An underwater vehicle is lifted by a rope bridle, with one attachment at each side. Measure inboard from the side rail's inner face, and up from the rail's centre.

- The rail is a 20 mm square slotted profile that takes M4 slot nuts in its inner face.
- A 20 mm cross strut ends 35.5 mm inboard, centred 22 mm up, with an M5 thread in its end. It takes inward thrust.
- The 4.5 mm rope must pass through above the fairing, which is about 34 mm up here, and turn back over the top.
- The rope pulls with 400 N, inward and 16° above level.
- The opening in the fairing is 28 × 29 mm, centred 22.5 mm inboard.
- It works in pool water and sun. Two are needed a year.

The pull splits into 384 N inward and 108 N upward, and each part gets a solid face to bear on. The head's inner side presses on the strut. A 7 mm thick toe reaches 6 mm under the rail and takes the lift, so the two M4 screws mainly keep the lug in place.

Since the rope pulls above the strut, the foot is pushed outward, against the rail and not away from it.

I print it in PETG on its side. The layers then lie in the plane of the pull, which can't peel them apart. A machined block would waste half its material on this stepped shape.

The head is 26 mm square in plan and passes through the fairing's opening. Its 6 mm rope hole is 41 mm up, and the top edges are rounded by 3 mm where the rope turns. The loaded rope bends round the hole's outer mouth too, where a sharp edge would chafe it, so both mouths are rounded by 2 mm. The head's top is 50 mm up, which leaves 1 mm of flat face between these roundings and those of the top edges; in a head 2 mm lower they would run into each other. A 5.5 mm hole takes the strut's screw.

The model, in build123d:

```python
"""Lug. Lies on its side: x points outboard from the rail's inner face, so inboard is negative, and y up from the rail's centre. Its toe hooks under the side rail, and its head bears on the cross strut."""

from build123d import *

CLEAR = {2.5: 2.7, 3: 3.4, 4: 4.5, 5: 5.5, 6: 6.6, 10: 10.2}
PROFILE = 20
MID_Z = 102  # height on the vehicle; the rail's centre lies RAIL_RISE above it
RAIL_X = 252.5
RAIL_RISE = 60
RAIL_IN = RAIL_X - PROFILE / 2
TOP_RAIL_Z = MID_Z + RAIL_RISE
FOOT_T = 10
LUG_X, LUG_W, LUG_TOP, ROPE_Z, ROPE_HOLE, ROPE_MOUTH_R, LUG_BOLT = (207, 233), 26, 212, 203, 6, 2, 6.5
SPREADER_Z = 184

under, over, foot = TOP_RAIL_Z - PROFILE / 2, TOP_RAIL_Z + PROFILE / 2, RAIL_IN - FOOT_T
toe = [(foot, under - 7), (RAIL_IN + 6, under - 7), (RAIL_IN + 6, under), (RAIL_IN, under)]
outline = [*toe, (RAIL_IN, over), (LUG_X[1], over + 5), (LUG_X[1], LUG_TOP), (LUG_X[0], LUG_TOP), (LUG_X[0], over), (foot, over - 3)]
with BuildPart() as lug:
    with BuildSketch() as side:
        Polygon(*[(x - RAIL_IN, z - TOP_RAIL_Z) for x, z in outline], align=None)
        fillet(side.vertices().group_by(Axis.Y)[-1], 3)
    extrude(amount=LUG_W / 2, both=True)
    with BuildSketch(Plane.YZ):
        with Locations((ROPE_Z - TOP_RAIL_Z, 0)):
            Circle(ROPE_HOLE / 2)
        with Locations((SPREADER_Z - TOP_RAIL_Z, 0)):
            Circle(CLEAR[5] / 2)
        with GridLocations(0, 2 * LUG_BOLT, 1, 2):
            Circle(CLEAR[4] / 2)
    extrude(amount=LUG_X[0] - RAIL_IN, mode=Mode.SUBTRACT)
    mouths = [e for e in lug.edges().filter_by(GeomType.CIRCLE) if abs(e.center().Y - (ROPE_Z - TOP_RAIL_Z)) < ROPE_HOLE]
    fillet(mouths, ROPE_MOUTH_R)  # the loaded rope bends round the outer one

result = lug.part
```
